Between a transformer's coils and its iron yoke there is a gap of 5 in each core window. Fill part of it, so that the yoke helps to hold the coils in a short circuit.

Measure x along the yoke from the middle limb's axis.

- The yoke's flat face is 54 deep, centred on the limbs.
- The coil's end ring has a bore of radius 88. Its oil slots are 12 wide and run from radius 95 to 152; the nearest lie 6° to either side of the x axis. They must stay mostly open.
- A binding tape round the yoke occupies x = 213 to 233.
- The next coil's end ring begins at x = 166.
- Thrust on a coil's end: take 53 kN, shared with four blocks of 50 x 36.
- Hot oil; the yoke is earthed.
- 2,400 a year.

A strip of pressboard does this: it insulates, lives in hot oil and can be die-cut from 5 mm sheet, the gap's own thickness.

The length follows from what lies along the yoke. It starts at x = 90, just outside the end ring's bore, and stops at 212, just short of the binding tape. At 122 long it bears on both neighbouring end rings.

The width is a compromise between bearing area and oil flow. At 16 it covers less than a third of the width of the two nearest slots. An outer coil has the least help: one strip adds 46 x 16 = 740 mm² to the blocks' 7,200, so 53 kN comes to about 6.7 MPa, which pressboard bears.

The model, in CadQuery:

```python
"""Yoke packing. Fills part of the gap between the end rings and the yoke, which so takes its share of a short circuit's thrust.
The origin is the middle of its underside, 151 along the yoke from the middle limb's axis."""

import cadquery as cq

WINDOW_H = 455
PACKING_FROM, PACKING_TO, PACKING_W = 90, 212, 16
COIL_H = 425
RING_T = 10
PACKING_T = (WINDOW_H - COIL_H) / 2 - RING_T
length = PACKING_TO - PACKING_FROM
width = PACKING_W
height = PACKING_T

result = cq.Workplane("XY").box(length, width, height, centered=(True, True, False))
```
